- Holds the main battery socket of a spraying drone on one of its legs, where a gloved hand can reach it.
- Datum: the leg's axis; x outward, y aft, z up the leg.
- Leg: 20 mm tube, which must not be drilled here.
- Socket: a block 15 mm in x, 26 mm in y and 28 mm in z, centred at x = 25. Its mouth faces forward and its solder joints face aft. The mouth is a nose 12 mm in x and 25 mm in z, which stands 4 mm out in front of the block.
- A separate lid closes the back at y = 6 and supports the leads. It needs fixing points at z = ±19.
- The plug is pushed and pulled by hand along y with up to 60 N.
- Current: 65 A in hover, 150 A at peak.
- Outdoor use with spray.
- Yearly need: 3,000.

Hot joints sit inside, so the material is the flame-retardant grade of PA6-GF30. It is moulded with a core from each end for the leg.

The leg may not be drilled, so a slit sleeve 28 mm long grips it, closed by one M3 screw through two ears on the inner side. Pulling the plug twists the clamp by 60 x 0.025 = 1.5 N·m, which friction alone must hold; that grip is to be tested.

The socket slides in from behind, up to a lip round its mouth, and the lid then traps it. Pulling the plug draws the socket against the lip; pushing it in loads the lid's two screws. The box has walls of about 2.5 mm. Three ribs join it to the sleeve. Bosses at z = ±19 take tapping screws for the lid.

The part in FreeCAD (millimetres):

```python
"""Socket holder. Clamps to the front left leg, seen in the direction of flight; the battery socket goes in from behind, up to a lip."""

import math
import FreeCAD as App
import Part
from FreeCAD import Vector

DRAFT = 1  # moulded walls
RIB_DRAFT = 0.6  # ribs and cores
FIT = 0.15  # play of a tube in its socket; the tubes are precision-drawn or ground, within 0.1
LEAD = 0.6  # lead-in chamfers
CLEAR = {3: 3.4, 4: 4.5, 5: 5.5, 6: 6.6}  # clearance holes
PILOT = 2.4  # for 2.9 tapping screws
LEG_D = 20
FITTING_D = 25.5
CLAMP_L, CLAMP_SCREW, EAR_T, SLIT = 28, 18, 3.5, 2.5
RUNG_H = 18
HOLDER_X = 25
HOLDER_WALL = 2.5
HOLDER_SCREW = 19
INLET = (15, 26, 28)
INLET_BACK = 6


def tan(angle):
    return math.tan(math.radians(angle))


def inset(section, by):
    """The oblong (z0, z1, x0, x1) with every side moved inward."""
    z0, z1, x0, x1 = section
    return (z0 + by, z1 - by, x0 + by, x1 - by)


def outline(section, y, radius=0):
    """The wire of an oblong (z0, z1, x0, x1) at height y, with rounded corners."""
    z0, z1, x0, x1 = section
    corners = [Vector(x0, y, z0), Vector(x0, y, z1), Vector(x1, y, z1), Vector(x1, y, z0)]
    if not radius:
        return Part.makePolygon(corners + corners[:1])
    arcs = []
    for i, corner in enumerate(corners):
        to_last = (corners[i - 1] - corner).normalize() * radius
        to_next = (corners[(i + 1) % 4] - corner).normalize() * radius
        middle = corner + (to_last + to_next) * (1 - math.sqrt(0.5))
        arcs.append((corner + to_last, middle, corner + to_next))
    edges = []
    for arc, following in zip(arcs, arcs[1:] + arcs[:1]):
        edges.append(Part.Arc(*arc).toShape())
        edges.append(Part.LineSegment(arc[2], following[0]).toShape())
    return Part.Wire(edges)


def prism(section, heights, draft=0, radius=0, parting=0):
    """An oblong block along y through the heights, narrowing by the draft away from its parting."""
    wires = [outline(inset(section, abs(y - parting) * tan(draft)), y, radius) for y in heights]
    return Part.makeLoft(wires, True, True)


def peg(d, y0, y1, draft, seat):
    """A round boss or core pin of diameter d at y0, narrowing toward y1."""
    z, x = seat
    length = abs(y1 - y0)
    return Part.makeCone(d / 2, d / 2 - length * tan(draft), length, Vector(x, y0, z), Vector(0, y1 - y0, 0))


EAR_FACE = SLIT / 2 + EAR_T


def leg_sleeve(length):
    r, bore = FITTING_D / 2, (LEG_D + FIT) / 2
    lip = bore + length / 2 * tan(RIB_DRAFT)
    half = [(r, 0), (r - 0.2, length / 2 - 0.5), (r - 0.7, length / 2), (lip + LEAD, length / 2), (lip, length / 2 - LEAD), (bore, 0)]
    profile = [*half, *((x, -z) for x, z in reversed(half[1:-1]))]
    points = [Vector(-x, 0, z) for x, z in profile]
    face = Part.Face(Part.makePolygon(points + points[:1]))
    return face.revolve(Vector(0, 0, 0), Vector(0, 0, 1), 360)


INLET_SECTION = (-INLET[2] / 2, INLET[2] / 2, HOLDER_X - INLET[0] / 2, HOLDER_X + INLET[0] / 2)
HOLDER_SEATS = [(z, HOLDER_X) for z in (-HOLDER_SCREW, HOLDER_SCREW)]

back, front = INLET_BACK, INLET_BACK - INLET[1]

# two ears for an M3 screw, drafted from the slit
ears = prism((-RUNG_H / 2, RUNG_H / 2, -CLAMP_SCREW - 5.5, -CLAMP_SCREW + 7.5), (-EAR_FACE, 0, EAR_FACE), DRAFT, 1)
shell = prism(inset(INLET_SECTION, -HOLDER_WALL - 0.4), (front - 2, 0, back), DRAFT, 2)
bosses = [peg(6.5, 0, end, DRAFT, seat) for end in (back, front - 2) for seat in HOLDER_SEATS]
ribs = [
    prism((z - 1.4, z + 1.4, LEG_D / 2 + 0.5, HOLDER_X - 8), (0.5 - back, 0, back - 0.5), RIB_DRAFT)
    for z in (-11, 0, 11)
]
holder = leg_sleeve(CLAMP_L).multiFuse([ears, shell, *bosses, *ribs])

# the slit widens to both ends of the sleeve
wide = SLIT / 2 + RUNG_H * tan(RIB_DRAFT)
slit = Part.Face(Part.makePolygon([
    Vector(0, -wide, -RUNG_H),
    Vector(0, wide, -RUNG_H),
    Vector(0, SLIT / 2, 0),
    Vector(0, wide, RUNG_H),
    Vector(0, -wide, RUNG_H),
    Vector(0, -SLIT / 2, 0),
    Vector(0, -wide, -RUNG_H),
])).extrude(Vector(-CLAMP_SCREW - 10, 0, 0))
screw = Part.makeCylinder(CLEAR[3] / 2, 12, Vector(-CLAMP_SCREW, -6, 0), Vector(0, 1, 0))
holder = holder.cut(slit).cut(screw)

holder = holder.cut(prism(inset(INLET_SECTION, -0.1), (front, back + 1), -RIB_DRAFT, parting=front))
holder = holder.cut(prism(inset(INLET_SECTION, 1.3), (front - 3, 0)))
for seat in HOLDER_SEATS:
    holder = holder.cut(peg(PILOT + 0.1, back + 1, back - 9, RIB_DRAFT, seat))
    holder = holder.cut(peg(3, front - 3, back - 11, RIB_DRAFT, seat))

result = holder.removeSplitter()
Part.show(result)
```
